The carriage on a cutting machine's beam needs a top plate that joins its guides, drive and front plate. Depths x run forward from the beam's centre line, widths y from the carriage's middle. Two guide blocks lie under it at x 58, y ±60 (M5, 32 x 36). A 68 mm pinion passes through at x -22; its drive bolts on with M8 at 152 x 56 and pushes with up to 2970 N. The front plate's back is at x 110, with M8 screws at y ±20 and ±52. Two ribs stand on top at y ±58, with M5 at x -75 and 78. An oiler's axle screws in from below at (-36, 56) with 12 mm of M8 thread, and five 4 mm oil lines pass at (96, 0). End buffers, 20 mm thick, come at x 5 and must touch at y ±52; sensors at x 28 need metal out to y ±110. Covers leave 21.5 mm of height, and behind x -89 only y ±66. It moves at 80 m/min; 120 a year.

All of this moves with the carriage, so I take 6061 plate. At 20 mm it fits under the covers, and it weighs 1.6 kg where steel would weigh 4.7.

The thickness also serves the threads. M8 for the drive goes right through, 2.5 diameters deep, and the front edge takes four M8 with 6 mm of metal above and below. Over the guide blocks the M5 holes are counterbored 7 mm, so the heads sink in. The oiler's axle needs an M8 thread too, since a rib covers its hole and leaves no room for a nut. The model shows that hole at 8 mm, like the other M8 threads; it is drilled 6.8 mm and tapped.

The outline follows the end stops. Wings reach y ±110 at the front to trip the sensors. Next to them a notch 32 mm wide runs in to y ±52, where a milled face meets the buffer. Behind it the plate narrows to y ±66 to stay inside the covers.

An 84 mm opening lets the pinion in from above with its drive, with 8 mm to spare all round for setting the mesh. The blank is laser cut from 20 mm plate bought with both faces milled, since as-rolled plate isn't flat enough to seat the guide blocks; edges, holes and counterbores are then machined, and the plate is anodised.

The model, in CadQuery:

```python
"""Saddle: the carriage's top plate. x and y are the brief's; z is from the floor, with the plate's underside at 1204."""

import math
import cadquery as cq

CARRIAGE_Y = 35
X_RANGE = (-785, 715)
X_OVER = (2, 20, 34)
PLATE = 20

# the x guide's square block, to ISO 12090 sizes
BLOCK_HEIGHT = 30
BLOCK_ACROSS = 32
BLOCK_ALONG = 36

PINION_TEETH = 30
OILER_TEETH = 17
TURN = 200
RACK_PITCH = TURN / PINION_TEETH
PINION_R, OILER_R = TURN / math.tau, OILER_TEETH * RACK_PITCH / math.tau
RACK_BACK = 22
OILER_OFF = 56
DRIVE_HOLES = (152, 56)
OPENING_D = 84
BEAM_W = 160
BEAM_Y = 830
SHOULDER = 3
TOP_RAIL_X = 58
TOP_RAIL_Z = 1174
X_RACK_BACK = -76
UPRIGHT_T = 25
UPRIGHT_Y = (BEAM_Y - SHOULDER, BEAM_Y - SHOULDER + UPRIGHT_T)
X_BUFFER = (20, 30, 6)
X_BUFFER_X = 5
X_STOP_Y = (UPRIGHT_Y[1], UPRIGHT_Y[1] + PLATE)
X_BLOCK_Y = 60
NECK = 66
BACK_X = BEAM_W / 2 + BLOCK_HEIGHT
DECK_Z = TOP_RAIL_Z + BLOCK_HEIGHT
SADDLE_TOP = DECK_Z + PLATE
SADDLE_REAR = -114
RIB_Y = (50, NECK)
X_PINION_X = X_RACK_BACK + RACK_BACK + PINION_R
SADDLE_OIL_HOLE = (96, 0)
SIDES = (1, -1)
PITCH = {5: 0.8, 8: 1.25}
CLEARANCE = {5: 5.5}
COUNTERBORE = {5: 9.5}


def about(size, middle=0):
    return middle - size / 2, middle + size / 2


def mid(span):
    return sum(span) / 2


def square(pitch_a, pitch_b):
    return [(a, b) for a in about(pitch_a) for b in about(pitch_b)]


X_BLOCK_SCREWS = [
    (TOP_RAIL_X + x, side * X_BLOCK_Y + y)
    for side in SIDES
    for x, y in square(BLOCK_ACROSS, BLOCK_ALONG)
]
X_BLOCK_GRIP = 13
DRIVE_SCREWS = [(X_PINION_X + x, y) for x, y in square(*DRIVE_HOLES)]
RIB_SCREWS = [(x, side * mid(RIB_Y)) for x in (-75, 78) for side in SIDES]
OILER_AT = (X_PINION_X - PINION_R + OILER_R, OILER_OFF)
SADDLE_SCREWS = [(y, 0) for y in (-52, -20, 20, 52)]
SADDLE_SCREW_L, SADDLE_GRIP = 25, 11

end = CARRIAGE_Y + X_RANGE[1]
gap = about(32, X_BUFFER_X)
# the notch meets the buffer, the wing trips the sensor
face = X_STOP_Y[0] - X_BUFFER[1] - end - X_OVER[1]
wing = mid(X_STOP_Y) - end - X_OVER[0]

# half of the outline: x, y and corner radius
edge = [
    (BACK_X, wing, 0),
    (gap[1], wing, 2),
    (gap[1], face, 7),
    (gap[0], face, 7),
    (gap[0], NECK, 3),
    (SADDLE_REAR, NECK, 6),
]

saddle = (
    cq.Workplane("XY", origin=(0, 0, DECK_Z))
    .polyline([(x, y) for x, y, r in edge] + [(x, -y) for x, y, r in edge[::-1]])
    .close()
    .extrude(PLATE)
)
for x, y, r in edge[1:]:
    for side in SIDES:
        corner = cq.selectors.NearestToPointSelector((x, side * y, mid((DECK_Z, SADDLE_TOP))))
        saddle = saddle.edges("|Z").edges(corner).fillet(r)

saddle = (
    saddle.faces(">Z").workplane(origin=(0, 0, SADDLE_TOP))
    .pushPoints([(X_PINION_X, 0)]).hole(OPENING_D)
    .faces(">Z").workplane(origin=(0, 0, SADDLE_TOP))
    .pushPoints(X_BLOCK_SCREWS).cboreHole(CLEARANCE[5], COUNTERBORE[5], PLATE - X_BLOCK_GRIP)
    .faces(">Z").workplane(origin=(0, 0, SADDLE_TOP))
    .pushPoints(DRIVE_SCREWS).hole(8)
    .faces(">Z").workplane(origin=(0, 0, SADDLE_TOP))
    .pushPoints(RIB_SCREWS).hole(5)
    .faces(">Z").workplane(origin=(0, 0, SADDLE_TOP))
    .pushPoints([OILER_AT]).hole(8)  # M8 thread for the oiler's axle
    .faces(">Z").workplane(origin=(0, 0, SADDLE_TOP))
    .pushPoints([SADDLE_OIL_HOLE]).hole(18)
)

# Tapped holes in the front edge: blind with the drill three pitches deeper
depth = math.ceil(SADDLE_SCREW_L - SADDLE_GRIP + 2 * PITCH[8])
pilot = round(8 - PITCH[8] + 0.01, 1)
front = (BACK_X, 0, mid((DECK_Z, SADDLE_TOP)))
saddle = (
    saddle.faces(">X").workplane(origin=front)
    .pushPoints(SADDLE_SCREWS).hole(pilot, depth + 3 * PITCH[8])
    .faces(">X").workplane(origin=front)
    .pushPoints(SADDLE_SCREWS).hole(8, depth)
)

result = saddle
```
